The controls of a hand-guided lifter sit between the two rails of its handle. The piece that carries them is welded to the rails' top faces. Datum: midway between the two lever valves; y runs up the slope.

- Rails: 30 mm square, 4 mm corner radius, centred at x = ±295 mm; top faces end at y = 165 mm
- A cross tube, flush with the rails' tops, is centred at y = −140 mm
- Lever valves hang below at x = ±120 mm, their 30 mm necks passing up through
- An alarm hangs at y = 75 mm and a small valve case at y = −70 mm, both on x = 0
- Each of these four is held by two M5 screws, 56 mm apart across the slope
- An 8 mm tube with a grommet for a 14 mm hole passes at y = 5 mm
- A hand may press 100 N on the upper edge
- 120 a year

Every control hangs from a hole, so a laser-cut sheet suits this piece. I take 1.5 mm DC01, which folds well.

It is 612 mm wide and ends where the rails' flat tops end, which leaves their rounded corners free for the weld. Along the slope it runs 300 mm, from y = −155 to 145. The lower edge rests on the cross tube.

The upper edge has no support. As flat sheet across the 560 mm gap it would sag about 21 mm under 100 N. A lip folded down, 20 mm high overall, raises the section's second moment from 84 to about 3,500 mm⁴, and the sag falls to roughly 0.5 mm.

The lip is 556 mm long and drops between the rails with 2 mm to spare at each end. The valve necks get 31 mm holes, the screws 5.5 mm and the grommet 14 mm.

The model, in CadQuery:

```python
"""Panel. Its underside lies on z = 0 and its lower edge on y = 0, so the brief's datum is at y = 155.

PANEL_FROM, LEVER_Y, ALARM_Y, INTERLOCK_Y and GAUGE_TUBE_Y count up the slope from the rails' lower ends.
"""

import cadquery as cq

CLEAR = {4: 4.5, 5: 5.5, 6: 6.6, 8: 9, 10: 11, 12: 13.5, 16: 17.5, 20: 22}
RAIL_TUBE_H, RAIL_TUBE_R = 30, 4
RAIL_X = 295
RUNG_LENGTH = 2 * RAIL_X - RAIL_TUBE_H
PANEL_FROM, PANEL_L, PANEL_T = 975, 300, 1.5
PANEL_LIP_L, PANEL_LIP_H, PANEL_BEND, PANEL_NOTCH = RUNG_LENGTH - 4, 20, 1.5, 1  # its free edge is folded down between the rails
LEVERS = (-120, 120)
LEVER_Y = 1130
VALVE_SCREWS = (-28, 28)
VALVE_NECK = 30
ALARM_Y, INTERLOCK_Y = 1205, 1060
GAUGE_TUBE_Y, GAUGE_TUBE_HOLE = 1135, 14


def panel_face():
    """The panel's flat, up to where its lip leaves it."""
    width = 2 * RAIL_X + RAIL_TUBE_H - 2 * RAIL_TUBE_R
    length = PANEL_L - PANEL_T - PANEL_BEND - PANEL_NOTCH
    lever_y = LEVER_Y - PANEL_FROM
    screws = [(x + u, lever_y) for x in LEVERS for u in VALVE_SCREWS]
    screws += [(x, y - PANEL_FROM) for y in (ALARM_Y, INTERLOCK_Y) for x in VALVE_SCREWS]
    return (
        cq.Workplane("XY")
        .box(width, length, PANEL_T, centered=(True, False, False))
        .edges("|Z")
        .fillet(5)
        .faces(">Z")
        .workplane(origin=(0, 0, 0))
        .pushPoints([(x, lever_y) for x in LEVERS])
        .hole(VALVE_NECK + 1)
        .pushPoints([(0, GAUGE_TUBE_Y - PANEL_FROM)])
        .hole(GAUGE_TUBE_HOLE)
        .pushPoints(screws)
        .hole(CLEAR[5])
    )


outer = PANEL_BEND + PANEL_T
root, foot = PANEL_L - outer - PANEL_NOTCH, PANEL_T - PANEL_LIP_H
lip = (
    cq.Workplane("YZ")
    .moveTo(root, 0)
    .lineTo(PANEL_L - outer, 0)
    .tangentArcPoint((PANEL_BEND, -PANEL_BEND))
    .lineTo(PANEL_L - PANEL_T, foot)
    .lineTo(PANEL_L, foot)
    .lineTo(PANEL_L, PANEL_T - outer)
    .tangentArcPoint((-outer, outer))
    .lineTo(root, PANEL_T)
    .close()
    .extrude(PANEL_LIP_L / 2, both=True)
)

result = panel_face().union(lip)
```
